- Holds a flat spiral spring against a rope drum, and releases a safety pawl when the spring breaks.
- Datum: drum axis; the drum's face is depth 0, depth away from it. From radius 39 to 47 the face is recessed by 2 mm.
- Spring: strip 20 x 0.9, outer coil at radius 42. Its outer end is 12 mm wide and folds back round an edge. Torque at least 0.9 N m in use, up to 3.8.
- Spindle: 24 mm across. A fixed 22 mm boss rises to depth 20.7; the housing's floor is at 23.
- Drum screws: three 4 mm shoulders at radius 50.5, 120 degrees apart, with 1.6 mm under their heads.
- Pawl: 6 mm pivot at radius 55, seen from the drum 19 degrees clockwise from a drum screw; its body, from depth 1.8, stays outside radius 46.2. Its 3 mm pin moves from radius 49.7 (held, 6.7 degrees clockwise from the pivot) to 51.6 (free, 7.9 degrees).
- Under spring torque, counter-clockwise seen from the drum, the case must hold the pin in against a small spring, which presses with 8.7 N between the pawl and the case's wall, 14 mm from the pivot. Without that torque, the small spring turns the case back, and the pin must come free within 4 degrees.
- 150 a year; no press tools.

A thin round cup with a flange can be spun over a mandrel, so no press tool is needed. DC01 sheet, 1 mm thick, forms well. Zinc protects it.

The inside is 88 mm across, which leaves about 1.5 mm outside the outer coil. The depth clears the 20 mm strip by 0.25 mm a side. Coils that lie at the wall ride up the 2 mm bend at the floor and stand up to 1.5 mm past the drum's face; its recess still clears them by 0.5 mm. A 28 mm hole in the floor clears the boss.

The flange floats under the three screw heads in slots 4.2 mm wide. They are 3.7 mm longer than the shoulders, but straight, so their sides stop the case after 3.2 mm at radius 50.5, or 3.6 degrees. The spring's torque bears on the slots' ends: 3.8 N m / 50.5 mm / 3 = 25 N each.

A notch in the flange has a flank that leans 25 degrees from the radius through the pivot. With the case at its stop, the flank holds the pin in. The line of its push passes 7.5 mm from the pivot and 42 mm from the drum's axis, so this takes 8.7 N x 14 mm / 7.5 mm x 42 mm = 0.7 N m, and the spring gives at least 0.9. When the case turns back 2.6 degrees, the pin is free to move out.

A second notch, 5 mm wide, runs down the wall for the spring's folded end.

CAD program (CadQuery, mm):

```python
"""Spring case. z runs along the drum's axis; the drum's face is at z = 3.5, and depth runs toward -z."""

from math import acos, cos, degrees, hypot, radians, sin, sqrt
import cadquery as cq

DRUM_BACK = 3.5
CAN_ID, CAN_T, CAN_FLOOR, CAN_BEND, CAN_FLANGE_D, CAN_HOLE, CAN_CIRCLE = 88, 1, -17, 2, 109.4, 28, 101
CAN_TOP = DRUM_BACK - 0.2  # the case floats under the heads of three shoulder screws
CAN_SCREW_ANGLES = range(50, 360, 120)
CAN_SHOULDER = (4, 1.6)
CAN_SLOT_W, CAN_SLOT_RUN = 4.2, 3.5  # the spring's torque bears on the slots' ends
TAIL_BEND = 0.7
TAIL_ANGLE = 230
TAIL_NOTCH_W, TAIL_NOTCH_R, TAIL_NOTCH_FLOOR, TAIL_WAY = 5, 45.3, -13.5, 11  # the spring's folded end comes in through TAIL_WAY degrees of the flange's bend
PIVOT_R = 55
PIVOT_ANGLE = 151
PAWL_HUB_R = 7
PAWL_GAP = 1.2
PAWL_PIN_AT = (-4, -7)
PAWL_PIN_D = 3
FLANK_LEAN, FLANK_FOOT, PIVOT_ROOM, NOTCH_CORNER = 25, 3, 7.5, 1.5  # the flange's notch, whose slanted flank bears on the pin
PAWL_LEAN = degrees(acos((CAN_ID / 2 + CAN_T + PAWL_GAP + PAWL_HUB_R) / PIVOT_R))  # its straight side faces the spring case


def polar(r, angle):
    return r * cos(radians(angle)), r * sin(radians(angle))


def place(location, x, y):
    """Where a location puts the point (x, y)."""
    return (location * cq.Location((x, y, 0))).toTuple()[0][:2]


ON_PAWL = cq.Location((*polar(PIVOT_R, PIVOT_ANGLE), 0), (0, 0, PIVOT_ANGLE - PAWL_LEAN))
ON_FLANK = cq.Location((*place(ON_PAWL, *PAWL_PIN_AT), 0), (0, 0, PIVOT_ANGLE + FLANK_LEAN)) * cq.Location((0, -PAWL_PIN_D / 2, 0))  # x outward along the flank, from where the pin bears
TAIL_NOTCH_ANGLE = TAIL_ANGLE - degrees((TAIL_NOTCH_W / 2 + sqrt(TAIL_BEND ** 2 - (CAN_T / 2) ** 2)) / ((CAN_ID + CAN_T) / 2))
CAN_SLOT_MID = (CAN_SLOT_RUN + CAN_SLOT_W - CAN_SHOULDER[0]) / 2  # from the screw that lies at its end


def pawl_notch():
    """Counter-clockwise, from outside the flange: in past the pivot, and out along the flank."""
    foot, end = (place(ON_FLANK, x, 0) for x in (-FLANK_FOOT, 3 * FLANK_FOOT))
    on_pivot = cq.Location((0, 0, 0), (0, 0, PIVOT_ANGLE))
    mouth, corner = (place(on_pivot, x, PIVOT_ROOM) for x in (PIVOT_R + FLANK_FOOT, hypot(*foot)))
    return [mouth, corner, foot, end]


r, t, b = CAN_ID / 2, CAN_T, CAN_BEND
can = (
    cq.Workplane("XZ")
    .moveTo(CAN_HOLE / 2, CAN_FLOOR)
    .lineTo(r - b, CAN_FLOOR)
    .tangentArcPoint((b, b))
    .lineTo(r, CAN_TOP - b - t)
    .tangentArcPoint((b + t, b + t))
    .lineTo(CAN_FLANGE_D / 2, CAN_TOP)
    .lineTo(CAN_FLANGE_D / 2, CAN_TOP - t)
    .lineTo(r + t + b, CAN_TOP - t)
    .tangentArcPoint((-b, -b))
    .lineTo(r + t, CAN_FLOOR + b)
    .tangentArcPoint((-b - t, -b - t))
    .lineTo(CAN_HOLE / 2, CAN_FLOOR - t)
    .close()
    .revolve(360, (0, 0, 0), (0, 1, 0))
)

screw_slot = (
    cq.Workplane("XY", origin=(0, 0, CAN_TOP))
    .center(CAN_CIRCLE / 2, CAN_SLOT_MID)
    .slot2D(CAN_SLOT_RUN + CAN_SLOT_W, CAN_SLOT_W, 90)
    .extrude(-t - b)
)
for a in CAN_SCREW_ANGLES:
    can = can.cut(screw_slot.rotate((0, 0, 0), (0, 0, 1), a))

notch = pawl_notch()
corner, foot = (cq.selectors.NearestToPointSelector((*p, CAN_TOP - (t + b) / 2)) for p in notch[1:3])
can = can.cut(
    cq.Workplane("XY", origin=(0, 0, CAN_TOP))
    .polyline(notch)
    .close()
    .extrude(-t - b)
    .edges(corner + foot)
    .fillet(NOTCH_CORNER)
)

inner, outer = TAIL_NOTCH_R - TAIL_NOTCH_W / 2, TAIL_NOTCH_R + TAIL_NOTCH_W / 2
start, middle, end = (TAIL_NOTCH_ANGLE + way for way in (0, TAIL_WAY / 2, TAIL_WAY))
can = can.cut(
    cq.Workplane("XY", origin=(0, 0, CAN_TOP))
    .moveTo(*polar(inner, start))
    .threePointArc(polar(inner, middle), polar(inner, end))
    .tangentArcPoint(polar(outer, end), relative=False)
    .threePointArc(polar(outer, middle), polar(outer, start))
    .tangentArcPoint(polar(inner, start), relative=False)
    .close()
    .extrude(-t - b)
)
can = can.cut(
    cq.Workplane("XY", origin=(0, 0, CAN_TOP))
    .center(*polar((r - b + TAIL_NOTCH_R) / 2, TAIL_NOTCH_ANGLE))
    .slot2D(TAIL_NOTCH_R - (r - b) + TAIL_NOTCH_W, TAIL_NOTCH_W, TAIL_NOTCH_ANGLE)
    .extrude(TAIL_NOTCH_FLOOR - CAN_TOP)
)

result = can
```
